A robot's forearm is a steel tube that rolls about its own axis inside a housing. It needs a running surface for its front bearing and seal. Positions are measured along the tube from the elbow.

- Tube: 140 mm outside diameter; this part is fixed to it for good.
- Ball bearing 150 x 190 x 20 mm, from 165.5 to 185.5 mm. Its inner ring is pressed on from the elbow's end, up to a stop.
- Seal lip for a 155 mm shaft, from 222 to 234 mm, also brought on from the elbow's end.
- A fixed collar with a 160 mm bore surrounds the part from 192 to 222 mm, and its cover ends at 240.4 mm.
- A 6 mm pin must find a hole in this part just ahead of that cover, to mark the zero of the roll. There it lines up with a hole in the collar, 45° above the elbow's hinge line, on the left as seen from the elbow.
- Radial load at the bearing: about 12 kN. Roll: ±270°.
- 150 a year.

Bearing and seal need larger diameters than the tube has, and only over a short length. A sleeve turned from thick-walled S355 tube and welded on gives them without a heavier forearm.

Welding pulls it out of true, so the bearing's seat and the seal's track are ground afterwards, on the finished weldment.

Bare, the seal's track would be too soft: a lip seal wants 45 HRC or more, and S355 has less than 20, so the lip would wear a groove. So the track is ground to 154.9 mm from 215 to 240 mm, hard-chromed there and ground back to 155 mm, which leaves 0.05 mm of chrome under the lip.

The diameters rise from the elbow's end, because everything comes on from there. The first 33 mm are 149 mm across, so the bearing slides over them freely. A short taper leads to the seat of 150.04 mm. The step to 155 mm at 185.5 mm stops the inner ring, and the same 155 mm runs on under the seal. The step's 0.5 mm chamfer would catch the seal's lip, which wants a lead-in about 3.5 mm high, more than the whole step. So the lip is brought up to 155 mm over a tapered mounting sleeve, which is slipped onto the bearing's seat and drawn off again before the bearing goes on. On the seat alone it could start no lower than 150 mm, so it reaches past this part's elbow end and tapers down to 148 mm over the tube. This part's 155 mm leaves 2.5 mm all round in the collar.

The sleeve ends at 256 mm, which leaves room for the pin's hole at 248 mm. The hole is 5 mm deep in a 7.4 mm wall and stays blind.

CAD program (build123d, mm):

```python
"""Forearm journal."""

from typing import NamedTuple
from build123d import *

FOREARM_OFFSET = 220  # from the elbow's hinge up to the tube's axis
PRESS = 0.04
PITCH = {3: 0.5, 4: 0.7, 5: 0.8, 6: 1, 8: 1.25, 10: 1.5, 12: 1.75, 14: 2, 16: 2, 20: 2.5}
TAP_DRILL = {3: 2.5, 4: 3.3, 5: 4.2, 6: 5, 8: 6.8, 10: 8.5, 12: 10.2, 14: 12, 16: 14, 20: 17.5}
DRILL_POINT = 0.3  # of the diameter
FACING = {"+X": ((0, 1, 0), (1, 0, 0)), "-X": ((0, 1, 0), (-1, 0, 0)), "+Y": ((1, 0, 0), (0, 1, 0)),
          "-Y": ((1, 0, 0), (0, -1, 0)), "+Z": ((1, 0, 0), (0, 0, 1)), "-Z": ((1, 0, 0), (0, 0, -1))}


def spot(x, y, z, out="+Z"):
    """A place whose z points out of the face that it lies on."""
    return Plane((x, y, z), *FACING[out]).location


class Holes(NamedTuple):
    """A set of like holes, each drilled down its place's z."""
    places: list
    d: float
    depth: float
    kind: str = "drilled"
    sunk_d: float = 0
    sunk: float = 0
    fine: float = 0
    countersink: float = 0

    @property
    def pitch(self):
        return self.fine or PITCH[self.d]

    @property
    def drill_d(self):
        tap_drill = self.d - self.fine if self.fine else TAP_DRILL.get(self.d)
        return {"drilled": self.d, "tapped": tap_drill, "reamed": self.d - 0.5 if self.d > 13 else self.d - 0.2}[self.kind]

    @property
    def drill_depth(self):
        return self.depth + (2 * self.pitch if self.kind == "tapped" else 0)

    @property
    def heads(self):
        """Where the screws' heads bear."""
        return [place * Pos(0, 0, -self.sunk) for place in self.places]


def reamed(places, d, depth):
    return Holes(places, d, depth, "reamed")


def radial(centre, radius, angle):
    """A place on a round face about the centre's z."""
    return centre * Rot(0, 0, angle) * spot(radius, 0, 0, "+X")


def zero_hole(centre, radius, angle, depth=10):
    """Each axis has one on either side of its joint: pins in the two lie against one straight edge when it stands at its zero."""
    return reamed([radial(centre, radius, angle)], 6, depth)


class Seat(NamedTuple):
    """A bored seat, with a lead-in chamfer at its mouth."""
    at: Location
    d: float
    depth: float
    lead: float = 1

    def then(self, d, depth, lead=0):
        """The next step of the same bore."""
        return Seat(self.at * Pos(0, 0, -self.depth), d, depth, lead)


def revolved(profile, axis=Axis.Z):
    """The profile (radius, z) turned about z; about x, it is (x, radius)."""
    with BuildPart() as body:
        with BuildSketch(Plane.XZ):
            Polygon(*profile, align=None)
        revolve(axis=axis)
    return body.part


def broken(profile, size=0.5):
    """A turned profile with its square outside corners chamfered."""
    corners = [Vector(*p) for p in profile]
    sense = sum(a.cross(b).Z for a, b in zip(corners, corners[1:] + corners[:1]))
    out = []
    for before, here, after in zip(corners[-1:] + corners, corners, corners[1:] + corners[:1]):
        a, b = here - before, after - here
        square = abs(a.dot(b)) < 1e-6 and a.cross(b).Z * sense > 0 and here.X > 0 and min(a.length, b.length) > 2.4 * size
        out += [here - a.normalized() * size, here + b.normalized() * size] if square else [here]
    return [(p.X, p.Y) for p in out]


def drill(*sets):
    for holes in sets:
        r, core, end = holes.d / 2, holes.drill_d / 2, -holes.drill_depth
        mouth = [(holes.sunk_d / 2, 0), (holes.sunk_d / 2, -holes.sunk), (r, -holes.sunk)] if holes.sunk else [(r, 0)]
        if holes.countersink:
            mouth = [(holes.countersink / 2, 0), (r, r - holes.countersink / 2)]
        foot = [(core, z) for z in sorted({-holes.depth, end}, reverse=True)] if core < r else []
        tool = revolved([(0, 0), *mouth, (r, -holes.depth), *foot, (0, end - DRILL_POINT * holes.drill_d)])
        add([place * tool for place in holes.places], mode=Mode.SUBTRACT)


def bore(*seats):
    for at, d, depth, lead in seats:
        mouth = [(d / 2 + lead, 0), (d / 2, -lead)] if lead else [(d / 2, 0)]
        add(at * revolved([(0, 0), *mouth, (d / 2, -depth), (0, -depth)]), mode=Mode.SUBTRACT)


class Bearing(NamedTuple):
    bore: float
    outside: float
    width: float

    @property
    def seam(self):
        return self.bore + 0.32 * (self.outside - self.bore)

    @property
    def race(self):
        """The groove in the inner ring."""
        return [(self.seam / 2 - deep * (self.outside - self.bore), along * self.width) for deep, along in ((0, 0.3), (0.05, 0.5), (0, 0.7))]


FOREARM_BEARING = Bearing(150, 190, 20)
SEAL_155 = Bearing(155, 174, 12)


def machined(body, seats, holes):
    with BuildPart() as part:
        add(body)
        bore(*seats)
        drill(*holes)
    return part.part


def turned(profile, *holes):
    return machined(revolved(profile), [], holes)


BARREL_FRONT = 190


def on_barrel(x, out="+X", y=0, z=0):
    return spot(x, y, FOREARM_OFFSET + z, out)


ELBOW_FRONT_SEAT = Seat(on_barrel(BARREL_FRONT), FOREARM_BEARING.outside, FOREARM_BEARING.width + 5)
TUBE_OUTSIDE = 140
BEARING_FLOAT = 0.5  # the reducer locates the forearm, and the bearing's outer ring floats
JOURNAL_SEAT, JOURNAL_FROM, JOURNAL_SEAT_FROM, JOURNAL_TO = FOREARM_BEARING.bore + PRESS, 125, 160, 256
JOURNAL_SHOULDER = BARREL_FRONT - ELBOW_FRONT_SEAT.depth + BEARING_FLOAT + FOREARM_BEARING.width
# After welding, the seal's track is hard-chromed from 215 to 240, and ground back to the 155 drawn here
FOREARM_JOURNAL = broken([(TUBE_OUTSIDE / 2 + 0.1, JOURNAL_FROM), (FOREARM_BEARING.bore / 2 - 0.5, JOURNAL_FROM), (FOREARM_BEARING.bore / 2 - 0.5, JOURNAL_SEAT_FROM - 2),
                          (JOURNAL_SEAT / 2, JOURNAL_SEAT_FROM), (JOURNAL_SEAT / 2, JOURNAL_SHOULDER), (SEAL_155.bore / 2, JOURNAL_SHOULDER), (SEAL_155.bore / 2, JOURNAL_TO),
                          (TUBE_OUTSIDE / 2 + 0.1, JOURNAL_TO)])
ROLL_ZERO = 45  # degrees from x, which lies along the elbow's hinge: where the roll's two zero holes line up
JOURNAL_ZERO = zero_hole(Pos(0, 0, JOURNAL_TO - 8), SEAL_155.bore / 2, ROLL_ZERO, 5)


def lead(d, finish, *ways, **more):
    """The path of a cable or hose elsewhere on the robot; this part doesn't use it."""
    return {"d": d, "finish": finish, **more, "through": [[body, list(at), list((way or ways[k + 1][1] - ways[k - 1][1]).normalized())] for k, (body, at, way) in enumerate(ways)]}


result = turned(FOREARM_JOURNAL, JOURNAL_ZERO)
```
